- Corner post of a laboratory bench, upright between a levelling foot and the top beam. Heights are from the floor.
- Below: the foot's nut ends at 18 mm; its M8 stud reaches 25 mm higher, on the post's axis.
- Above: the beam's underside at 858 mm. One M6 screw on the axis reaches 14 mm down.
- Front: a 6 mm face plate. 30 mm behind it end two cross rails, 30 mm square, centred at 93 and 579 mm. M6 screws run from the plate through the post into them.
- A robot stand is bolted to the front posts at 245 mm; its M6 bolt reaches 23 mm in.
- The next bench's post touches one side. An M6 bolt crosses both at 300 mm.
- Load: 120 kg standing over one corner, plus a quarter of a 45 kg drive unit, 1,290 N downward.
- Buffer spills; wiped with 70% ethanol.
- 560 a year, one piece for all four corners.

The post joins a foot, a beam, two rails, a stand and the next bench, nearly all with M6 screws. Slotted 30 x 30 mm aluminium profile is stock, fills the 30 mm between face plate and rails, and needs only sawing, drilling and tapping.

It is 840 mm long, from 18 to 858 mm. The profile's 5 mm core bore is already the tapping size for M6, so the top is simply tapped, 22 mm deep. The lower end is opened to M8, 36 mm deep, which leaves 11 mm above the stud's end for levelling.

The rail screws and the coupling bolt pass through 6.6 mm holes. The stand's thread is cut right across the core, because a bolt finds no hold in the open slot. Rear posts have this thread too and don't use it; that keeps one drilling jig for all.

The weakest section, at a cross hole, has about 415 mm²: 1,290 / 415 = 3 MPa.

The part in FreeCAD (millimetres):

```python
"""Leg."""

import FreeCAD as App
import Part
from FreeCAD import Vector

HEIGHT = 900
BAR = 30
TOP_T = 12
FOOT_H = 18
DECK_Z, DECK_T, STATOR = 635, 1, (720, 40)  # stator depth and height
TRAY_Z = 78
FRAME_TOP = HEIGHT - TOP_T
LEG_TOP = FRAME_TOP - BAR
SIDE_Z = (TRAY_Z + BAR / 2, DECK_Z - DECK_T - STATOR[1] - BAR / 2)
STAND_BOLT_Z = 245
COUPLING_Z = 300
X, Z = Vector(1, 0, 0), Vector(0, 0, 1)
COARSE = {3: 0.5, 4: 0.7, 5: 0.8, 6: 1, 8: 1.25}
CORE, CLEAR = {3: 2.5, 4: 3.3, 5: 4.2, 6: 5, 8: 6.8}, {3: 3.4, 4: 4.5, 5: 5.5, 6: 6.6}


def tapped(m, length):
    """A tapped hole up from the origin; depth reaches to the drill's point, threads are plain."""
    r = CORE[m] / 2
    depth = length + 3 * COARSE[m] + 0.3 * CORE[m]
    half = [(0, 0), (m / 2, 0), (m / 2, length), (r, length), (r, depth - 0.6 * r), (0, depth), (0, 0)]
    face = Part.Face(Part.makePolygon([Vector(a, 0, b) for a, b in half]))
    return face.revolve(Vector(0, 0, 0), Z, 360)


def cross_hole(d, z):
    """A hole along X, right through the bar."""
    return Part.makeCylinder(d / 2, BAR + 2, Vector(-BAR / 2 - 1, 0, z), X)


length = LEG_TOP - FOOT_H

# Bar with rounded corners
leg = Part.makeBox(BAR, BAR, length, Vector(-BAR / 2, -BAR / 2, FOOT_H))
leg = leg.makeFillet(2, [e for e in leg.Edges if abs(e.Length - length) < 0.01])

# Core hole and the four slots
tools = [Part.makeCylinder(CORE[6] / 2, length, Vector(0, 0, FOOT_H))]
slot = [(0, 3.1), (-2.5, 3.1), (-2.5, 8.5), (-4.5, 8.5), (-8, 5)]
outline = slot + [(a, -b) for a, b in reversed(slot)] + slot[:1]
profile = Part.Face(Part.makePolygon([Vector(BAR / 2 + a, b, FOOT_H) for a, b in outline]))
groove = profile.extrude(Vector(0, 0, length))
tools += [groove.rotated(Vector(0, 0, 0), Z, angle) for angle in (0, 90, 180, 270)]

# Foot thread, and the M6 thread at the top, which runs into the core hole
tools.append(tapped(8, 36).translated(Vector(0, 0, FOOT_H)))
tools.append(Part.makeCylinder(6 / 2, 22, Vector(0, 0, LEG_TOP - 22)))

# Stand bolt and side holes along Y, coupling hole along X
along_y = [cross_hole(6, STAND_BOLT_Z)] + [cross_hole(CLEAR[6], z) for z in SIDE_Z]
tools += [hole.rotated(Vector(0, 0, 0), Z, 90) for hole in along_y]
tools.append(cross_hole(CLEAR[6], COUPLING_Z))

for tool in tools:
    leg = leg.cut(tool)

result = leg.removeSplitter()
Part.show(result)
```
